- Job: hold the fixed end of a switch's toggle spring, and rock with it through 46 degrees as the lever goes over dead centre.
- It rocks on a post 5.9 mm in diameter, with 22.5 mm of length between a shoulder and a retaining ring. The post's axis is the datum.
- The spring, 18.5 mm outside and 13.3 mm bore, bears square on the seat 9 mm from the datum. Its axis crosses the post at mid-length.
- A flat rod, 12.5 × 2.28 mm, runs along the spring's axis, through the seat and past the post. The post passes through a slot in the rod. The rod slides 10 mm and must be guided.
- Greatest spring force: 290 N.
- The handle's fork sweeps by 16.7 mm from the datum, on the door side.
- Needed: 500 a year, for indoor use in dust at up to 40 °C.

The spring must push on the post while the rod passes through the middle, so the seat is a U. Its web takes the spring, and its two legs straddle the rod and turn on the post. It is laser-cut and bent from 2.28 mm S235, then zinc plated.

The U is 22 mm wide over its legs, which leaves 0.5 mm of end play on the post. The 6 mm holes are drilled. With the web's face 9 mm from their centres, they stay 1.4 mm clear of the bends.

The slot in the web is 12.9 × 3.08 mm. It guides the rod with 0.4 mm of play across its width, yet stays inside the spring's 13.3 mm bore, so the end coil does not drop into it.

The web is weakest across the slot, where 9.1 mm of width remains. Even with the whole load at mid-span, the stress is 290 × 19.7 / 4 / 7.9 = 181 MPa, under the steel's 235 MPa yield. The corners sweep a 14.2 mm radius and clear the fork.

The model, in build123d:

```python
"""Spring seat."""

from build123d import *

LINK = 2.28
EYE_D = 6
ROD_W = 12.5
SEAT_W = 22
SEAT_H = 9


def bent(plane, points, t, radius=None):
    """Section of a bent strip: the points follow one face, and the metal lies to their left."""
    points = [Vector(p) for p in points]
    radii = radius if isinstance(radius, list) else [radius or t] * (len(points) - 2)
    lefts = [Vector(a.Y - b.Y, b.X - a.X).normalized() for a, b in zip(points, points[1:])]
    with BuildSketch(plane) as section:
        with BuildLine():
            for depth in (0, t):
                here = points[0] + lefts[0] * depth
                for corner, r, a, b in zip(points[1:], radii, lefts, lefts[1:]):
                    reach = r + t if a.cross(b).Z > 0 else -r
                    centre = corner + (a + b) * reach / (1 + a.dot(b))
                    arc = [centre + way * (depth - reach) for way in (a, (a + b).normalized(), b)]
                    Line(here, arc[0])
                    here = ThreePointArc(*arc) @ 1
                Line(here, points[-1] + lefts[-1] * depth)
            for end in (0, -1):
                Line(points[end], points[end] + lefts[end] * t)
        make_face()
    return section.sketch


half, tip = SEAT_W / 2, 5.5
with BuildPart() as seat:
    extrude(bent(Plane.XZ, [(tip, half), (-SEAT_H, half), (-SEAT_H, -half), (tip, -half)], LINK), 11, both=True)
    Box(3 * SEAT_H, ROD_W + 0.4, LINK + 0.8, mode=Mode.SUBTRACT)
    Hole(EYE_D / 2)

result = seat.part
```
